This panel holds a small camera's case on the front wall of a tabletop robot. From its centre, with y up, four plastic pegs 3.22 mm wide and 2.8 mm long, a round and a diamond-shaped one in each row, reach it from behind at (±6, −18) and (±6, 6), on blocks that hold it 6 mm off the wall. The camera's board and the front of the case are held by four M2 screws at (±15.5, −11) and (±15.5, 12), with nuts 1.6 mm high at the back. Two side walls 3 mm thick have their outer faces at x = ±23, each with two tabs 6 mm wide and 3 mm deep at y = ±14. The bench is 24 mm below the centre. The camera weighs 9 g, and pupils may knock the case. We build 1,000 robots a year, with one camera each.

The load is tiny, so the fits decide this part. I laser-cut it from 3 mm clear acrylic, which needs no mould. With that thickness the side walls' tabs finish flush at the back, and the 2.8 mm pegs don't come through toward the circuit board.

The panel is 46 x 47 mm. The width ends flush with the side walls, and the lower edge stays 0.5 mm above the bench. Four edge notches, 6.2 mm long, place the side walls for cementing.

The four peg seats are reamed to 3.205 mm after cutting. The program draws their finished size, so in the laser's file they must be reduced to 3.0 mm, which leaves the reamer about 0.1 mm a side. A laser's edge is too rough and uneven for a press fit in a brittle sheet, and 0.015 mm of interference holds without cracking it.

The screw holes are 2.2 mm, clear for M2, and the nuts fit in the 6 mm gap behind. Three rows of five 3.2 mm holes at a pitch of 6 mm include the peg seats.

The part in CadQuery (millimetres):

```python
"""Camera back."""

import cadquery as cq

PITCH = 6
HOLE_D = 3.2
PEG_SEAT = 25.4 / 8 + 0.03  # in acrylic, by an oversize 1/8 inch reamer, for 7 MPa round the hole
PANEL = 3
TAB_PLAY = 0.2
CAMERA_W = 46
CAMERA_H = 47
CAMERA_ROWS, CAMERA_MOUNTS = (-18, 18), (-18, 6)
CAMERA_SCREWS = [(x, y) for x in (-15.5, 15.5) for y in (-11, 12)]
CAMERA_TAB = 6
CAMERA_TABS = (-14, 14)


def row(count, pitch=PITCH):
    return [(k - (count - 1) / 2) * pitch for k in range(count)]


def camera_panel(rows):
    return (
        cq.Workplane("XY")
        .box(CAMERA_W, CAMERA_H, PANEL, centered=(True, True, False))
        .edges("|Z")
        .fillet(2.5)
        .pushPoints([(x, y) for x in row(2, CAMERA_W) for y in CAMERA_TABS])
        .rect(2 * PANEL, CAMERA_TAB + TAB_PLAY)
        .cutBlind(PANEL)
        .faces(">Z")
        .workplane(origin=(0, 0, 0))
        .pushPoints([(x, y) for x in row(5) for y in rows])
        .hole(HOLE_D)
        .pushPoints(CAMERA_SCREWS)
        .hole(2.2)
    )


CAMERA_SEATS = [(x, y) for x in row(2, 2 * PITCH) for y in CAMERA_MOUNTS]

result = (
    camera_panel({*CAMERA_ROWS, *CAMERA_MOUNTS})
    .faces(">Z")
    .workplane(origin=(0, 0, 0))
    .pushPoints(CAMERA_SEATS)
    .hole(PEG_SEAT)
)
```
